A pool cleaner rights itself by a float on a swinging arm. The float must lift at least 200 g, net of its own weight, in pools up to 1.35 m deep.

Take the float's axis and its middle as the datum. Two 5 mm pins on that axis point inward and carry it. Their tips are 20.5 mm from the middle, and the rods they belong to are 58.5 mm apart, inside to inside. A crossbar of the arm passes 65 mm from the axis.

The float should turn idly on its pins and spring in between the rods by hand. Out of the water it lies on a plastic tube. It sits in full sun and chlorinated water, and must stay tight for years. Any opening left from making it is closed by an HDPE plug with a 5.4 mm stem and a 6 mm head, heat welded in flush. 30,000 a year.

A closed hollow drum gives the most lift for its weight. HDPE blow moulding makes it in one piece, with only the small blow hole to close. The grade must be UV-stabilised, as plain HDPE turns brittle in the sun and would crack.

The drum is 91 mm in diameter and 54 mm wide, which leaves over 2 mm to each rod and nearly 19 mm to the crossbar. It displaces about 305 ml. With 3.5 mm walls it weighs about 74 g, so it lifts 230 g.

At 1.35 m the water presses with 0.013 MPa. Taken as a flat clamped disc, an end sees 0.75 × 0.013 × (45/3.5)² = 1.6 MPa. The ends are crowned by 6 mm, which stiffens them further.

A dimple in each end, 5.6 mm wide and 6.6 mm deep, takes a pin. Its mouth widens to 10 mm, to guide the pin as the rod springs in.

The mould parts in a raised band round the middle. There the blow hole is drilled to 5.5 mm and countersunk for the plug.

CAD program (OpenSCAD, mm):

```openscad
// Float.

$fn = 192;

PIN_D = 5;
PIN_PLAY = 0.3;
FLOAT_PIN_TO = 20.5;
FLOAT_R = 45.5;
FLOAT_HALF = 27;
FLOAT_CROWN = 6;
FLOAT_EDGE = 8;
BAND_W = 5;
BAND_H = 0.7;
DIMPLE_D = 10;
BLOW_NECK_D = 9;
PLUG_D = 6.7;
FLOAT_WALL = 3.5;
BLOW_HOLE_D = 5.5;
eps = 0.01;

// Points on an arc about c, from angle a to angle b.
function arc(c, r, a, b, steps = 32) =
    [for (i = [0 : steps]) c + r * [cos(a + (b - a) * i / steps), sin(a + (b - a) * i / steps)]];

// Upper right quarter of the drum's section, with x as radius and y as height.
module quarter() {
    floor = FLOAT_PIN_TO - 0.1;
    bore = PIN_D / 2 + PIN_PLAY;
    corner = [FLOAT_R - 0.8, FLOAT_HALF - FLOAT_CROWN];
    mouth = [DIMPLE_D / 2, FLOAT_HALF];
    shoulder = [FLOAT_R, BAND_W / 2];

    // The crown is level at the mouth and runs down to the corner.
    crown_r = (pow(corner[0] - mouth[0], 2) + pow(FLOAT_CROWN, 2)) / (2 * FLOAT_CROWN);
    crown_c = mouth - [0, crown_r];

    // The edge's fillet touches the sloping side and the crown.
    up = (corner - shoulder) / norm(corner - shoulder);
    inward = [-up[1], up[0]];
    w = shoulder + FLOAT_EDGE * inward - crown_c;
    along = -w * up + sqrt(pow(w * up, 2) - w * w + pow(crown_r - FLOAT_EDGE, 2));
    edge_c = crown_c + w + along * up;
    side_angle = atan2(-inward[1], -inward[0]);
    crown_angle = atan2(edge_c[1] - crown_c[1], edge_c[0] - crown_c[0]);

    polygon(concat(
        [
            [bore + 0.25, FLOAT_HALF - 2],
            [bore, floor],
            [0, floor],
            [0, 0],
            [FLOAT_R + BAND_H, 0],
            [FLOAT_R + BAND_H - 0.1, BAND_W / 2 - 0.6],
            shoulder
        ],
        arc(edge_c, FLOAT_EDGE, side_angle, crown_angle),
        [for (i = [1 : 32])
            let (a = crown_angle + (90 - crown_angle) * i / 32)
            crown_c + crown_r * [cos(a), sin(a)]]
    ));
}

// The float's skin about Z, with crowned ends and a dimple in each for the arm's pins.
module drum(inset = 0) {
    rotate_extrude()
        intersection() {
            offset(r = -inset)
                for (x = [-1, 1], y = [-1, 1])
                    scale([x, y]) quarter();
            translate([0, -FLOAT_HALF]) square([2 * FLOAT_R, 2 * FLOAT_HALF]);
        }
}

// Puts z = 0 on the band, with +z pointing out of the float.
module at_blow_hole() {
    translate([0, -FLOAT_R - BAND_H, 0]) rotate([90, 0, 0]) children();
}

difference() {
    union() {
        drum();
        at_blow_hole()
            translate([0, 0, -FLOAT_WALL]) cylinder(d = BLOW_NECK_D, h = FLOAT_WALL);
    }
    drum(FLOAT_WALL);
    at_blow_hole() {
        translate([0, 0, -FLOAT_WALL - 2])
            cylinder(d = BLOW_HOLE_D, h = FLOAT_WALL + 2 + eps);
        // 90 degree countersink
        translate([0, 0, -PLUG_D / 2])
            cylinder(r1 = 0, r2 = PLUG_D / 2 + eps, h = PLUG_D / 2 + eps);
    }
}
```
